A clear pane, 1,064 × 532 mm, lies over a 1,038 × 506 mm window in a coated steel frame, and this part seals one long side of it against 30 Pa and stops it rattling. Taking the window's edge as datum, the pane's edge is 13 mm outside it and locating sleeves begin at 16 mm. Stops hold the space between frame and pane at 4 mm, or about 4.5 mm where the clamp lifts. Along the side, measured from its middle, the seals of the two short sides end at ±530.5 mm and butt against this one's inner edge. The pane grows and shrinks by about 2 mm between 15 and 45 °C. Two go into each panel, 3,000 a year.

The space is fixed by stops, so the seal has to be soft enough to fill it without loading the pane. I use closed-cell foam strip, 6 mm thick. At 4 mm it is squeezed by a third, and at 4.5 mm still by a quarter, so it keeps pressing where the clamp lifts. Foam also shears easily as the pane grows.

A width of 10 mm, centred in the 13 mm lap, leaves 1.5 mm to the window's edge and 1.5 mm to the pane's. The strip therefore doesn't show in the window, and stays clear of the sleeves.

It is 1,061 mm long, so its ends finish level with the outer edges of the short seals, and the corners close with plain butt joints. It is slit strip cut square to length, held to the frame by its own adhesive. No mitre or moulded corner is needed.

CAD program (CadQuery, mm):

```python
"""Long glazing tape: runs along x, its middle on the origin, 6.5 outside the window's edge; the face on z = 0 sticks to the frame."""

import cadquery as cq

WINDOW_L = 1038
PANE_LAP = 13  # leaves 3 to the spacers at each edge, for heat and damp
TAPE_W, TAPE_T = 10, 6  # soft closed-cell foam, drawn unsqueezed
TAPE_LONG = WINDOW_L + PANE_LAP + TAPE_W
length = TAPE_LONG

strip = cq.Workplane("XY").box(length, TAPE_W, TAPE_T, centered=(True, True, False))

result = strip
```
